A rotary actuator turns a pair of thrusters on an underwater vehicle. Design the seat that carries it between two upright posts.

The posts are 60 mm wide across the vehicle, and their facing sides are 260 mm apart. The actuator's centre is 47 mm from the fore post's face. Its foot measures 78 mm fore and aft by 66 mm across, and has M6 threads at (±31, ±22) from its centre. Two 8 mm dowels stand out of it at (±30, 0). An encoder head must be fixed beside the foot, on the starboard side, by two M5 screws 24 mm apart.

A hard turn twists the foot by 450 N m about the vertical. Both thrusters together may push 1.6 kN up or down. The actuator slides in from the side, its dowels are then pressed in from below, and it must come off again. Sea water; six a year.

The twist sets the thickness. Across dowels 60 mm apart, 450 N m makes 7.5 kN on each. In 20 mm of 6061 plate an 8 mm dowel then bears at 47 MPa. Bending matters less: 1.6 kN so near one post gives about 12 MPa.

So this is a flat plate, 260 x 66 x 20, laser cut and welded between the posts. Its width matches the actuator's foot. The dowel holes are reamed to 8.1 mm and held to position within 0.06, so that the dowels pass without force and still have little play. Four 6.6 mm holes take M6 screws from below, where they stay within reach.

The thick edge has a second use: two M5 threads, 16 mm deep, carry the encoder head with no bracket.

The model, in FreeCAD:

```python
"""Swivel shelf. Its origin is midway between the posts, on the underside; x runs aft, y to starboard, z up."""

import math

import FreeCAD as App
import Part
from FreeCAD import Vector

SIDES = (-1, 1)  # port, starboard


def polar(r, angle):
    return (r * math.cos(math.radians(angle)), r * math.sin(math.radians(angle)))


def circle_of(r, count, start=0):
    return [polar(r, start + 360 * k / count) for k in range(count)]


def corners_of(x, y):
    return [(a * x, b * y) for a in SIDES for b in SIDES]


POST_BOX = (40, 60, 4)  # w, h, wall
TOWER_X = (-115, 185)
SWIVEL_X = -48
SHELF_T = 20
SHELF_SEAT_X = SWIVEL_X - sum(TOWER_X) / 2
SWIVEL_SENSOR_SCREWS = circle_of(12, 2)
DOWEL_HOLE = 8.1
ACTUATOR_SCREWS = corners_of(31, 22)
ACTUATOR_PAD = (78, 66)
ACTUATOR_DOWELS = circle_of(30, 2)  # on the swivel they take the 450 N m of a hard turn


def holes(face, spots, d, depth):
    down = face.Rotation.multVec(Vector(0, 0, -1))
    return [Part.makeCylinder(d / 2, depth, face.multVec(Vector(u, v, 0)), down) for u, v in spots]


x, width = SHELF_SEAT_X, ACTUATOR_PAD[1]
length = TOWER_X[1] - TOWER_X[0] - POST_BOX[0]

part = Part.makeBox(length, width, SHELF_T, Vector(-length / 2, -width / 2, 0))
part = part.makeFillet(6, [e for e in part.Edges if e.BoundBox.ZLength > SHELF_T / 2])

top = App.Placement(Vector(x, 0, SHELF_T), App.Rotation())
side = App.Placement(Vector(x, width / 2, SHELF_T / 2), App.Rotation(Vector(1, 0, 0), -90))
cutters = holes(top, ACTUATOR_SCREWS, 6.6, SHELF_T)
cutters += holes(top, ACTUATOR_DOWELS, DOWEL_HOLE, SHELF_T)
cutters += holes(side, SWIVEL_SENSOR_SCREWS, 5, 16)  # M5

result = part.cut(Part.makeCompound(cutters))
Part.show(result)
```
